- Closes the worm gearbox in a robot's wrist, and holds one of the two bearings of its output shaft.
- Datum: the output shaft's axis and the worm wheel's mid-plane.
- Housing: flat face at 16 mm, 62 mm wide, from 30 mm below the axis to 46.5 mm above. A 51 mm bore in it is true to the other bearing.
- M3 threads in that face at (±24, -24) and (±25, 15).
- Bearing: 28 mm outside, from 11 to 18 mm. The shaft carries a 19 mm spacer ring from 18 mm outward.
- The hand's side plate swings past at 21 mm.
- Bearing load: about 800 N, in any direction across the shaft.
- Must keep grease in and rain out.
- 60 needed yearly.

Both bearings must share one axis, so the cover locates by a spigot in the housing's 51 mm bore, not by its screws. I mill it from 6061 and finish spigot and bearing seat in one clamping.

The plate is 4 mm thick and ends at 20 mm, which leaves 1 mm to the swinging side plate. Nothing may stand proud of it, so the four M3 screws are countersunk. Its outline follows the housing's face.

Inside, the spigot is 3 mm high. A narrower boss of 36 mm goes 2 mm further, so that the 28 mm seat takes the bearing's whole width. Behind the bearing a lip 1.9 mm thick stays round a 24 mm opening, through which shaft and spacer pass freely. Pressure in the seat is 800 / (28 × 7) = 4 MPa, so aluminium needs no steel liner.

The opening leaves a gap of (24 - 19) / 2 = 2.5 mm round the spacer, through which an open bearing would lose grease and take in rain. So I ask the gearbox's designer for a 6902-2RS, with a rubber seal on each side; it measures the same 15 x 28 x 7 mm, and the seat is drawn for it. Metal on metal would leak under the plate too, so the plate goes on with a thin film of flange sealant on the housing's face, kept clear of the bearing.

The part in CadQuery (millimetres):

```python
"""Wrist cover."""

import cadquery as cq

CLEAR = {3: 3.4, 4: 4.5, 5: 5.5, 6: 6.6, 8: 9, 10: 10.5}
SUNK_HEAD = 2.24  # ISO 10642 head, in diameters
BEARINGS = {"6002": (15, 32, 9), "6004": (20, 42, 12), "6006": (30, 55, 13), "6902": (15, 28, 7), "6804": (20, 32, 7),
            "6904": (20, 37, 9), "6801": (12, 21, 5), "688": (8, 16, 5), "7203": (17, 40, 12), "7200": (10, 30, 9), "708": (8, 22, 7)}
LEAD_IN = 0.5
SLIP = 0.02  # off the radius of a pilot or a sliding shaft
WRIST = dict(half=31, below=30, above=46.5, wide=20, bearing="6902", hub=(27, 22),
             pocket=51, screw=3, cover_screws=((-24, -24), (24, -24), (-25, 15), (25, 15)))
COVER_T = 4


def bearing_z(g):
    """From the wheel's middle to each of its bearings."""
    return g["hub"][1] / 2


def level(z):
    return cq.Workplane("XY", origin=(0, 0, z))


g = WRIST

_, d, width = BEARINGS[g["bearing"]]
face = g["wide"] - COVER_T

cover = (
    cq.Workplane("XY", origin=(0, -g["below"], face))
    .box(2 * g["half"], g["below"] + g["above"], COVER_T, centered=(True, False, False))  # goes on with flange sealant
    .union(level(face - 3).circle(g["pocket"] / 2 - SLIP).extrude(3))
    .union(level(bearing_z(g)).circle(d / 2 + 4).extrude(face - bearing_z(g)))
)

# A bore that fits, with its lead-in.
cover = (
    cover.cut(level(bearing_z(g)).circle(d / 2).extrude(width + 0.1))  # for a 6902-2RS, whose seals close the opening
    .faces("<Z")
    .edges(cq.selectors.RadiusNthSelector(0))
    .chamfer(LEAD_IN)
)

cover = (
    cover.cut(level(0).circle((d - 4) / 2).extrude(g["wide"]))
    .copyWorkplane(level(g["wide"]))
    .pushPoints(g["cover_screws"])
    .cskHole(CLEAR[g["screw"]], SUNK_HEAD * g["screw"], 90, depth=COVER_T)
)

result = cover
```
